At each end of a servo motor's stator stack, the windings must be carried clear of the steel. The stack has a 23.8 mm bore and nine teeth, 4.4 mm wide, which carry coils between radii 12.6 and 18.4 mm. Between them are slots with 1.8 mm mouths, whose film liners stand 3 mm out of the stack. Enamelled wire of 0.315 mm is wound tightly over each tooth's end, at 210 V and about 110 C, and wants 2.5 mm of creepage to the steel. The housing round it has a 42 mm bore at the rear and 44 mm at the front, and insulator and turns together have 9 mm of length. The yearly need is 800.

The part must insulate, resist flame and keep its shape at 110 C under wire tension, so it is moulded in PBT-GF30 V0. All its features face one way from a flat back, so the mould opens straight and needs no slides.

A plate 2.5 mm thick repeats the stack's outline of teeth and slots, so the liners pass through it and end 0.5 mm above its face. On each tooth a crown rises to 3.5 mm. Its long edges are rounded by 1 mm, about three times the wire's diameter, so the enamel isn't bent over a sharp corner.

The rim is 41.5 mm, which leaves 0.25 mm all round in the housing's 42 mm bore. The gate's stub would use up that gap, so the rim has a flat 0.5 mm deep behind one tooth, and the gate sits there.

The part in CadQuery (millimetres):

```python
"""End insulator."""

import math
import cadquery as cq

SLOTS = 9
STATOR_BORE = 23.8
TOOTH_W, SHOE_AT, YOKE_AT, SLOT_BACK, SLOT_MOUTH, SLOT_R, LIP_R = 4.4, 12.6, 18.4, 19.3, 1.8, 0.5, 0.2
INSULATOR_D, INSULATOR_T, CROWN_R = 41.5, 2.5, 1  # a rounded crown on each tooth takes the wire's bend
GATE_FLAT = 0.5  # on the insulator's rim, so that the stub of its gate clears the housing
CROWN_AT = INSULATOR_T + CROWN_R


def polar(r, angle, side=0):
    """The point r out at that angle, and side to the left of it."""
    c, s = math.cos(math.radians(angle)), math.sin(math.radians(angle))
    return (r * c - side * s, r * s + side * c)


def along_shoe(y):
    """In the slot about +x, on its -y side: the point at y that lies on the back of the shoe."""
    x0, y0 = polar(SHOE_AT, -180 / SLOTS)
    return (x0 + (y - y0) * math.tan(math.radians(180 / SLOTS)), y)


def slot_corners():
    """That side's corners: (x, y, radius) at the lip, the shoe, the yoke and the slot's back."""
    half = 180 / SLOTS
    shoe, yoke = (polar(x, -half, TOOTH_W / 2) for x in (SHOE_AT, YOKE_AT))
    hollow = [shoe, yoke, (SLOT_BACK, yoke[1] + (SLOT_BACK - yoke[0]) / math.tan(math.radians(half)))]
    return [(*along_shoe(-SLOT_MOUTH / 2), LIP_R), *[(x, y, SLOT_R) for x, y in hollow]]


def slot_line(start):
    """Round a slot from its mouth at x = start to its mouth."""
    side = [(start, -SLOT_MOUTH / 2, 0), *slot_corners()]
    return [*side, *[(x, -y, r) for x, y, r in side[::-1]]]


def rounded_prism(corners, thickness):
    prism = cq.Workplane("XY").polyline([(x, y) for x, y, r in corners]).close().extrude(thickness)
    for x, y, r in corners:
        if r:
            prism = prism.edges("|Z").edges(cq.selectors.NearestToPointSelector((x, y, thickness / 2))).fillet(r)
    return prism


SLOT_PUNCH = slot_line(STATOR_BORE / 2 - 1)


def stator_plate(d, thickness):
    """A tooth lies on +x."""
    slot = rounded_prism(SLOT_PUNCH, thickness).val()
    plate = cq.Workplane("XY").circle(d / 2).circle(STATOR_BORE / 2).extrude(thickness)
    for i in range(SLOTS):
        plate = plate.cut(cq.Workplane(obj=slot.rotate((0, 0, 0), (0, 0, 1), (i + 0.5) * 360 / SLOTS)))
    return plate


crown = (
    cq.Workplane("XY")
    .box(YOKE_AT - SHOE_AT, TOOTH_W, CROWN_AT, centered=(True, True, False))
    .edges("|X and >Z")
    .fillet(CROWN_R)
)
crowns = (
    cq.Workplane("XY")
    .polarArray((SHOE_AT + YOKE_AT) / 2, 0, 360, SLOTS)
    .eachpoint(lambda loc: crown.val().moved(loc))
)
gate_flat = (
    cq.Workplane("XY")
    .box(INSULATOR_D, INSULATOR_D, INSULATOR_T, centered=(False, True, False))
    .translate((INSULATOR_D / 2 - GATE_FLAT, 0, 0))
)

result = stator_plate(INSULATOR_D, INSULATOR_T).cut(gate_flat).union(crowns)
```
